This half of a toy dog's right ear holds the whole ear on the head. Datum: the neck's axis at floor level; x to the dog's left, y aft, z up.

1. The head's front and rear shells close on it at y 0. Together they leave a window 9.3 mm wide and 11.6 mm high, centred at z 146.5.
2. The head's skin there passes through x -31.2, z 145.5 and leans 24.5° inwards towards the top. Inside is a flat seat, 4.2 mm under the skin.
3. The outer half meets it at about x -39, with 1.8 mm pegs, 1.5 mm long, at (y 0, z 136) and (-1, 120).
4. The ear hangs from z 159 to 110 and is 29 mm wide.
5. A child may pull it outwards with 70 N at z 115.
6. 100,000 are made a year.

Pulled at z 115, the ear levers on the window with 70 N x 31 mm = 2.2 N m. Glue alone at the skin would be loaded in peel, so a stem passes through the window and is trapped when the head closes.

The stem is 9 x 11 mm, hollow towards the ear, and bends with 2,170 / 155 mm³ = 14 MPa. Outside, a 13 x 15 mm shoulder bears on the skin and reaches above the stem. Inside, a flange 2.7 mm thick bears on the flat seat and reaches 7 mm below the stem. Those are the two places where an outward pull on the lower end presses.

The rest is a 1.5 mm ABS shell with two ribs and two peg sockets for the outer half. It is moulded sideways; the neck between shoulder and flange needs slides.

CAD program (CadQuery, mm):

```python
"""Right inner ear."""

import math
import cadquery as cq

WALL = 2.0
THIN_WALL = 1.5
ROOT = 0.6  # bosses and ribs end this far under the skin
DRAFT = 1.0
HEAD_RIM = [(0, 165.3), (13, 163.3), (24, 157), (31, 146), (35, 133), (35.3, 121), (33, 108.5), (24.5, 99), (13, 92.6), (0, 89.8)]
EAR = [(159.2, 0.3, 1.4, 29.4, 0.9), (158.3, 0.3, 5.2, 29.7, 3), (155.2, 0.3, 9.2, 31.7, 4.7), (149.5, 0.3, 12.5, 35.6, 5.1), (142, 0.3, 14.3, 39.2, 4.8), (132, 0.3, 14.7, 41.2, 4.6),
       (123, -0.4, 13.2, 40.9, 4.5), (117.5, -1.6, 9.6, 39.7, 4.1), (113, -1, 6.4, 38.2, 3.2), (110.6, 0.3, 3.4, 37.2, 2), (109.7, 0.7, 1.1, 36.9, 0.7)]
EAR_CUP = 0.007  # the edges curl toward the head
EAR_PEGS = [(0, 136), (-1, 120)]
STEM_X, STEM_Z, STEM_TILT = 31.2, 145.5, 24.5  # where the ear's stem meets the head's skin
STEM_SHOULDER, STEM_NECK = (13, 15, 147.8), (9, 11, 146.5)  # on the head's skin, and through its wall: width, height, z of the middle
STEM_FLANGE, STEM_FLANGE_T, STEM_SEAT = (15, 12.6, 140), 2.8, 4.2  # it lies on a flat seat so far under the skin
EAR_RIB_Y, EAR_RIB_Z = 3.9, (118, 155)  # ribs of both halves meet and are cemented
PEG, PEG_SOCKET = 1.8, 4
LEFT = (1, 0, 0)
RIGHT = (-1, 0, 0)
AFT = (0, 1, 0)
FORE = (0, -1, 0)


def slope(degrees):
    return math.tan(math.radians(degrees))


def evened(rows, count, closed=False):
    """A table at even steps, on a smooth curve through its rows."""
    steps = [math.dist(a, b) for a, b in zip(rows, rows[1:] + rows[:closed])]
    rates = [[(v - u) / h for u, v in zip(a, b)] for a, b, h in zip(rows, rows[1:] + rows[:1], steps)]
    blend = lambda i, j, way: [p + way * (q - p) * steps[i] / (steps[i] + steps[j]) for p, q in zip(rates[i], rates[j])]
    slopes = [blend(k - 1, k, 1) for k in range(len(steps))]
    slopes = slopes + slopes[:1] if closed else [blend(0, 1, -1), *slopes[1:], blend(-1, -2, -1)]
    run, out = [sum(steps[:k]) for k in range(len(steps) + 1)], []
    for i in range(count + (not closed)):
        s = run[-1] * i / count
        k = min(sum(start <= s for start in run), len(steps)) - 1
        t, h = (s - run[k]) / steps[k], steps[k]
        out.append([(1 + 2 * t) * (1 - t) ** 2 * a + t * (1 - t) ** 2 * h * p + t * t * (3 - 2 * t) * b + t * t * (t - 1) * h * q
                    for a, b, p, q in zip(rows[k], rows[(k + 1) % len(rows)], slopes[k], slopes[k + 1])])
    return out


def oval(count, full=2.0):
    """Points round a section of unit size."""
    ways = [(math.cos(2 * math.pi * k / count), math.sin(2 * math.pi * k / count)) for k in range(count)]
    return [(u / (r := (abs(u) ** full + abs(v) ** full) ** (1 / full)), v / r) for u, v in ways]


def middle(ring):
    return sum(ring, cq.Vector()) * (1 / len(ring))


def flattened(ring, normal):
    centre = middle(ring)
    return [p - normal * (p - centre).dot(normal) for p in ring]


def sunk(rings, depth):
    """The rings moved in under their surface by depth."""
    count, last = len(rings[0]), len(rings) - 1
    normal = lambda k, i: (rings[k][(i + 1) % count] - rings[k][i - 1]).cross(rings[min(k + 1, last)][i] - rings[max(k - 1, 0)][i]).normalized()
    way = math.copysign(1, normal(last // 3, 0).dot(middle(rings[last // 3]) - rings[last // 3][0]))
    out = [[p + normal(k, i) * (way * depth) for i, p in enumerate(ring)] for k, ring in enumerate(rings)]
    for k in (0, last):
        axis = (rings[k][0] - middle(rings[k])).cross(rings[k][count // 4] - middle(rings[k])).normalized()
        out[k] = flattened(out[k], axis)
    return out


def skin(rings):
    """A solid lofted through closed splines."""
    wires = [cq.Wire.assembleEdges([cq.Edge.makeSpline(r, periodic=True, parameters=list(range(len(r) + 1)))]) for r in rings]
    return cq.Workplane(obj=cq.Solid.makeLoft(wires))


def peg(at, way, d, length, draft=DRAFT):
    """A round boss or hole, d across at its start; it narrows by the draft, or widens if that is negative."""
    at, way = cq.Vector(at), cq.Vector(way)
    if draft:
        return cq.Workplane(obj=cq.Solid.makeCone(d / 2, d / 2 - length * slope(draft), length, at, way))
    return cq.Workplane(obj=cq.Solid.makeCylinder(d / 2, length, at, way))


def block(at, way, w, l, length, draft=DRAFT, r=0.0):
    """A rib, pad or pocket, w by l at its start (w along x, or along y if it runs along x), drafted like a peg."""
    less = 2 * length * slope(draft)
    pad = (
        cq.Workplane(cq.Plane(at, AFT if way[0] else LEFT, way))
        .rect(w, l)
        .workplane(offset=length)
        .rect(w - less, l - less)
        .loft(ruled=True)
    )
    if r:
        pad = pad.edges().filter(lambda e: abs(e.tangentAt(0.5).dot(cq.Vector(way))) > 0.5).fillet(r)
    return pad


def both_halves(outline):
    return outline + [(-x, z) for x, z in outline[-2:0:-1]]


def head_rim():
    return evened(both_halves(HEAD_RIM), 360, True)


def ear_rings():
    return [[cq.Vector(x + t * v - EAR_CUP * (w * u) ** 2, y + w * u, z) for v, u in oval(20, 2.2)] for z, y, w, x, t in evened(EAR, 26)]


def ear(depth=0.0):
    return skin(sunk(ear_rings()[2:-2], depth) if depth else ear_rings())


def ear_inboard():
    """All that lies on the head's side of the left ear's seam."""
    seam = [(ring[5].x, ring[5].z) for ring in ear_rings()[1:-1]]
    top = (seam[0][0] - 0.4, seam[0][1] + 2)
    bottom = (seam[-1][0] - 0.4, seam[-1][1] - 2)
    return (
        cq.Workplane("XZ", origin=(0, 60, 0))
        .spline([top, *seam[1:-1], bottom])
        .lineTo(bottom[0], 60)
        .lineTo(-20, 60)
        .lineTo(-20, 210)
        .lineTo(top[0], 210)
        .close()
        .extrude(120)
    )


def ear_pegs():
    return [(min(ear_rings(), key=lambda ring: abs(ring[5].z - z))[5].x, y, z) for y, z in EAR_PEGS]


def stem_plane():
    """Its x points out of the head at the left ear's stem, and its y up along the wall."""
    return cq.Plane((STEM_X, 0, STEM_Z), (math.cos(math.radians(STEM_TILT)), 0, math.sin(math.radians(STEM_TILT))), FORE)


def stem_slab(inside, outside, half=30):
    """A slab that leans like the head's wall at the ear, between those depths under its skin."""
    return (
        cq.Workplane(stem_plane())
        .workplane(offset=-half)
        .polyline([(-inside, -16), (-outside, -16), (-outside, 16), (-inside, 16)])
        .close()
        .extrude(2 * half)
    )


def stem_bar(size, less=0.0, r=1.0):
    w, h, z = size
    return block((STEM_X + 10, 0, z), RIGHT, w - 2 * less + 0.2, h - 2 * less + 0.2, 22, 0.6, r)


def stem_core():
    return stem_bar(STEM_NECK, WALL).intersect(stem_slab(STEM_SEAT - 1.2, -12))


def head_side():
    """The head's outline at the left ear, on which the stem's shoulder bears."""
    rim = [(x + 0.12, z) for x, z in head_rim()[:180:3] if 136 < z < 159]
    return (
        cq.Workplane("XZ", origin=(0, 20, 0))
        .spline(rim)
        .lineTo(10, rim[-1][1])
        .lineTo(10, rim[0][1])
        .close()
        .extrude(40)
    )


def ear_ribs(way):
    """Two ribs down the ear, which thicken from its seam toward that side."""
    low, high = EAR_RIB_Z
    return [
        block((STEM_X + 5 - 9 * way[0], y, (low + high) / 2), way, 0.9, high - low, 20, -0.55).intersect(ear(ROOT))
        for y in (-EAR_RIB_Y, EAR_RIB_Y)
    ]


def make_left_inner_ear():
    stem = (
        stem_bar(STEM_SHOULDER, r=2)
        .cut(head_side())
        .union(stem_bar(STEM_NECK).intersect(stem_slab(STEM_SEAT + 0.3, -3)))
        .union(stem_bar(STEM_FLANGE, r=2).intersect(stem_slab(STEM_SEAT + STEM_FLANGE_T, STEM_SEAT + 0.1)))
    )
    shell = (
        ear()
        .cut(ear(THIN_WALL))
        .intersect(ear_inboard())
        .union(stem.intersect(ear_inboard()).cut(ear(ROOT)))
        .cut(stem_core())
    )
    for rib in ear_ribs(RIGHT):
        shell = shell.union(rib.intersect(ear_inboard()))
    for at in ear_pegs():
        shell = shell.union(peg(at, RIGHT, PEG_SOCKET, 8, -DRAFT).intersect(ear(ROOT)))
        shell = shell.cut(peg(at, RIGHT, PEG + 0.2, 1.7, 0))
    return shell


result = make_left_inner_ear().mirror("YZ")
```
